The camera of an observation drone looks out through a round glass window, which needs a mount in the ball's plastic front shell. Distances are forward from the floor of the shell's recess.
- Shell: a 44.2 mm hole, with a recess 48.4 mm across and 1.5 mm deep round it.
- Glass: 41 mm across, 2 mm thick, bonded in. It must be sealed against rain and should not be the first thing to touch the ground.
- Lens: 34 mm across, ending 3.5 mm behind the datum. It turns, so nothing may rub on it or cut into its view.
- The ball turns closely inside its housing: stay within a sphere of 62 mm radius, centred 54.5 mm behind the datum.
- From +20 °C at assembly to -30 °C in use.
- One for each of 1,000 drones a year.

Glass bonded straight into plastic is strained by cold: over 50 K a 41 mm plastic seat shrinks about 0.14 mm more than the glass. An aluminium one shrinks about 0.03 mm more. So the mount is a ring of 6061-T6, with 0.5 mm round the glass for a compliant glue line.

A 44 mm spigot centres it in the shell, and a 48 mm flange lies in the recess and is glued there. The glass rests on a ledge 3 mm wide that leaves a 36 mm opening, 1 mm clear of the lens all round. The ring's front edge stands 1 mm ahead of the glass and takes the first scratch. Its front corner is chamfered and stays inside the 62 mm sphere.

Every surface is round and shares one axis, so it is turned from bar, then tumbled and painted dark to keep reflections down.

The model, in OpenSCAD:

```openscad
// Window bezel. z points forward from the ring's rear end, which lies 4.5 behind the floor of the shell's recess.

$fn = 96;

BEZEL_D = 48;
BEZEL_FIT = 44;
GLASS_D = 41;
GLASS_SEAT = 3.5;

BEZEL_PROFILE = [
    [BEZEL_FIT / 2, 0],
    [BEZEL_FIT / 2, 4.5],
    [BEZEL_D / 2, 4.5],
    [BEZEL_D / 2, 6.1],
    [BEZEL_D / 2 - 0.4, 6.5],
    [GLASS_D / 2 + 0.5, 6.5],
    [GLASS_D / 2 + 0.5, GLASS_SEAT],
    [GLASS_D / 2 - 2.5, GLASS_SEAT],
    [GLASS_D / 2 - 2.5, 0]
];

// A solid of revolution about z, from (radius, z) corners.
module turned(profile) {
    rotate_extrude() polygon(profile);
}

turned(BEZEL_PROFILE);
```
